We need a nut for the tail of a 150 mm roller screw. It must clamp a bearing sleeve against the screw's shoulder with 2,400 kN, so that a 2,200 kN pull never opens the joint. One fitter has to tighten it with hand tools.

From the rear face of the hardened washer that it acts on:
- the screw's M125 x 4 thread runs on to 89 mm;
- the next bearing and cover begin at 132 mm;
- the free diameter is 260 mm.

The washer is 199 mm outside and 125.5 mm inside, and hard enough for point loads. The nut turns with the screw at 49 rpm, in grease. Two are made each year.

Tightening an M125 nut directly to 2,400 kN would take about 0.12 × 2,400 kN × 125 mm = 36 kN m. No fitter can do that by hand. So the nut only spins on, and twelve M20 jack bolts through it press on the washer. Each gives 200 kN at 480 N m.

The bolts sit on a 168 mm circle, inside the washer's edge. With an outside of 216 mm, 10.5 mm of steel remains between the bolt holes and the main thread, and 13 mm outside them.

The nut is 80 mm long. Left 3 mm off the washer, it ends at 83 mm, still fully on the thread. The jack threads fill the front 50 mm, 2.5 diameters, and the holes are clear behind.

Tempered 42CrMo4 carries both sets of threads. The body and main thread are turned in one holding, so thread and face are square, and the bolt holes are then tapped in a jig.

The model, in CadQuery:

```python
"""Locknut. Its front face is at z = 0, 3 mm behind the washer's rear face, and z runs rearward."""

import cadquery as cq

CLEAR = {4: 4.5, 5: 5.5, 6: 6.6, 8: 9, 10: 11, 12: 13.5, 16: 17.5, 20: 22, 24: 25}
TAIL_THREAD = 125
LOCKNUT_D = 216
LOCKNUT_LEN = 80
LOCKNUT_CIRCLE = 168
LOCKNUT_ANGLES = [30 * i for i in range(12)]
LOCKNUT_THREAD = 50


def hole_of(steps):
    """A hole that enters at z = 0 and runs rearward through the steps (diameter, depth)."""
    steps = [(steps[0][0], -1), *steps]
    profile = [(0, steps[0][1]), *[(d / 2, depth) for d, depth in steps], (0, steps[-1][1])]
    return cq.Workplane("XZ").polyline(profile).close().revolve(360, (0, 0, 0), (0, 1, 0))


def jacking_hole(depth, d, thread):
    """Tapped at the face where it enters, and clear behind."""
    return hole_of([(d + 1, 0), (d, 0.5), (d, thread), (CLEAR[d], thread + 0.5), (CLEAR[d], depth + 1)])


nut = (
    cq.Workplane("XY")
    .circle(LOCKNUT_D / 2)
    .circle(TAIL_THREAD / 2)
    .extrude(LOCKNUT_LEN)
    .faces("<Z or >Z")
    .edges(cq.selectors.RadiusNthSelector(1))
    .chamfer(2)
    .faces("<Z or >Z")
    .edges(cq.selectors.RadiusNthSelector(0))
    .chamfer(1)
)

hole = jacking_hole(LOCKNUT_LEN, 20, LOCKNUT_THREAD).translate((LOCKNUT_CIRCLE / 2, 0, 0))
for a in LOCKNUT_ANGLES:
    nut = nut.cut(hole.rotate((0, 0, 0), (0, 0, 1), a))

result = nut
```
